Two vacuum tanks lie one above the other under the hood of a glass lifter, across the floor. Please design the support for their ends; the same piece should serve left and right.

Each tank is a steel cylinder of 76 mm diameter and 300 mm length, weighing under 2 kg. The axes are level, 52 and 132 mm above the floor. A G1/8 port sits in the centre of every tank end. It takes a swivel elbow with a 13 mm hexagon, which must be fitted and turned with the tanks in place.

The floor has two M6 threads for each support, 60 mm apart along the machine and 33 mm beyond the tank's end face. The floor stops 90 mm beyond that face. Loads are the tanks' weight and road shaking. 80 a year.

An L of 4 mm sheet does the whole job: an upright plate against both tank ends, and a foot on the floor. Mild steel S235 folds easily and can be tacked to the steel tanks. At 80 a year it is laser-cut and folded once, with no tooling.

The upright is 90 mm wide, 7 mm more than the tank on each side, and its top is rounded about the upper axis. A 44 mm window at each axis lets the elbow and a spanner reach the port, and leaves a ring of tank end behind the plate for the tacks.

The foot turns outward, away from the tanks, so its screws can be reached from above. It is 46 mm long, well short of the floor's edge, with two 6.6 mm holes over the M6 threads. The piece is symmetrical about its upright centre line, so one shape fits both ends.

The model, in CadQuery:

```python
"""Tank bracket. Carries both tanks by their ends, and stands on a foot; y is up from the floor, and the face against the tanks is z = 0."""

import cadquery as cq

CLEAR = {3: 3.4, 4: 4.5, 5: 5.5, 6: 6.6, 8: 9, 10: 11, 12: 13.5}
TANK_Z = (52, 132)
TANK_PLATE_T = 4
TANK_PLATE_W = 90
TANK_PLATE_R = 4
TANK_WINDOW = 44
TANK_FOOT = 46
TANK_SCREWS = (60, 33)

t, half = TANK_PLATE_T, TANK_PLATE_W / 2
bend = TANK_PLATE_R + t

bracket = (
    cq.Workplane("YZ")
    .moveTo(0, TANK_FOOT)
    .lineTo(0, bend)
    .tangentArcPoint((bend, 0), relative=False)
    .lineTo(TANK_Z[1], 0)
    .lineTo(TANK_Z[1], t)
    .lineTo(bend, t)
    .tangentArcPoint((t, bend), relative=False)
    .lineTo(t, TANK_FOOT)
    .close()
    .extrude(half, both=True)
)
bracket = bracket.union(cq.Workplane("XY").center(0, TANK_Z[1]).circle(half).extrude(t))
bracket = (
    bracket.copyWorkplane(cq.Workplane("XY"))
    .pushPoints([(0, z) for z in TANK_Z])
    .circle(TANK_WINDOW / 2)
    .cutBlind(t)
)
bracket = (
    bracket.copyWorkplane(cq.Workplane("XZ"))
    .pushPoints([(side * TANK_SCREWS[0] / 2, TANK_SCREWS[1]) for side in (1, -1)])
    .circle(CLEAR[6] / 2)
    .cutBlind(-t)
)

result = bracket
```
